- Covers the lock nut and setting screw on the end stop of a swivel unit, against chips and coolant.
- Goes on by hand and comes off with a screwdriver blade whenever the damping is set.
- Datum: the end face of a 32 mm hexagon on which the cap sits, z outward.
- Grip: a round steel lip, Ø28, from z 0 to 2, with a Ø27 groove in its lowest 1.3 mm.
- To be covered: a nut, 18.5 mm across corners, up to z 6, and an M10 screw up to z 8.8.
- The hexagon's spanner flats should stay free.
- No working load. 1,600 a year.

A snap fit that is opened often needs a material that gives without cracking. Polypropylene does, and moulding makes the snaps in the same shot.

Three short barbs, each 30° long, reach 0.2 mm behind the lip. They are ramped on both sides, at 23° for fitting and 30° for removal, so the cap pushes on, pulls off, and strips from the mould's core without slides. The upper ramp bears on the edge of the groove and draws the rim down onto the hexagon.

The rim is Ø31.6, within the 32 mm flats. The side wall leans 3° for release. The top is 1.4 mm thick and crowned by 0.8 mm, which leaves about 0.2 mm over the screw when it is backed right out. A notch in the rim, 6 mm wide and 1.2 mm high, takes the blade and lies between two barbs.

The model, in build123d:

```python
"""Cap."""

import math
from build123d import *

BARBS, BARB_ARC, BARB_CREST = 3, 30, 0.25  # inside the cap's rim
BARB_GRIP, BARB_RAMP = 0.2, 30  # they strip off the mould's core, and go on and off with 30 to 40 N
LIP_D = 28
LIP_H = 2
LIP_GROOVE_W = 1.3
CAP_D, CAP_H, CAP_CROWN, CAP_DRAFT, CAP_R, CAP_WALL = 31.6, 9.7, 0.8, 3, 2, 1.4
CAP_SEAT_D = 28.2  # its barbs snap behind the lip
PRY_W, PRY_H, PRY_DRAFT = 6, 1.2, 10  # a notch for a blade, underneath


def half_section(*points):
    """A turned piece's half section from (diameter, z) corners; a third number chamfers that corner."""
    with BuildSketch(Plane.XZ) as section:
        Polygon(*[(d / 2, z) for d, z in chamfered(points)], align=None)
    return section.sketch


def chamfered(points):
    """(diameter, z) corners, with each chamfer worked out as two corners."""
    out = []
    for k, (d, z, *size) in enumerate(points):
        if not size:
            out.append((d, z))
            continue
        for other in (points[k - 1], points[(k + 1) % len(points)]):
            run = math.hypot((other[0] - d) / 2, other[1] - z)
            out.append((d + (other[0] - d) * size[0] / run, z + (other[1] - z) * size[0] / run))
    return out


BARB_RUN = BARB_GRIP / math.tan(math.radians(BARB_RAMP))


def barbs(wall_d, mate_d, groove_w):
    """Short barbs on a round wall, one of them on +y. Each is ramped both ways, and its upper ramp bears on the edge of the mate's groove."""
    crest_d, crest_z = mate_d + math.copysign(2 * BARB_GRIP, mate_d - wall_d), groove_w - BARB_RUN
    end_z = groove_w + abs(mate_d - wall_d) / 2 / math.tan(math.radians(BARB_RAMP))
    with BuildPart() as tooth:
        revolve(half_section((wall_d, 0), (crest_d, crest_z - BARB_CREST), (crest_d, crest_z), (wall_d, end_z)), Axis.Z, BARB_ARC)
    with BuildPart() as teeth:
        with PolarLocations(0, BARBS, 90 - BARB_ARC / 2):
            add(tooth.part)
    return teeth.part


def pry_notch():
    """The room of the notch in the cap's rim, on -y."""
    with BuildPart() as notch:
        with BuildSketch(Plane.XZ):
            Trapezoid(PRY_W, PRY_H, 90 - PRY_DRAFT, align=(Align.CENTER, Align.MIN))
        extrude(amount=CAP_D)
    return notch.part


lean = math.tan(math.radians(CAP_DRAFT))
seat_r, depth = CAP_SEAT_D / 2, CAP_H - CAP_WALL
outer, inner = (CAP_D / 2 - CAP_H * lean, CAP_H), (seat_r - (depth - LIP_H) * lean, depth)
with BuildPart() as cap:
    with BuildSketch(Plane.XZ) as section:
        with BuildLine():
            Polyline(inner, (seat_r, LIP_H), (seat_r, 0), (CAP_D / 2, 0), outer)
            TangentArc((0, CAP_H + CAP_CROWN), outer, tangent=(1, 0))
            TangentArc((0, depth + CAP_CROWN), inner, tangent=(1, 0))
            Line((0, depth + CAP_CROWN), (0, CAP_H + CAP_CROWN))
        make_face()
        fillet(section.vertices().sort_by_distance(outer)[0], CAP_R)
        fillet(section.vertices().sort_by_distance(inner)[0], 0.6)
    revolve(axis=Axis.Z)
    add(barbs(CAP_SEAT_D, LIP_D, LIP_GROOVE_W))
    add(pry_notch(), mode=Mode.SUBTRACT)

result = cap.part
```
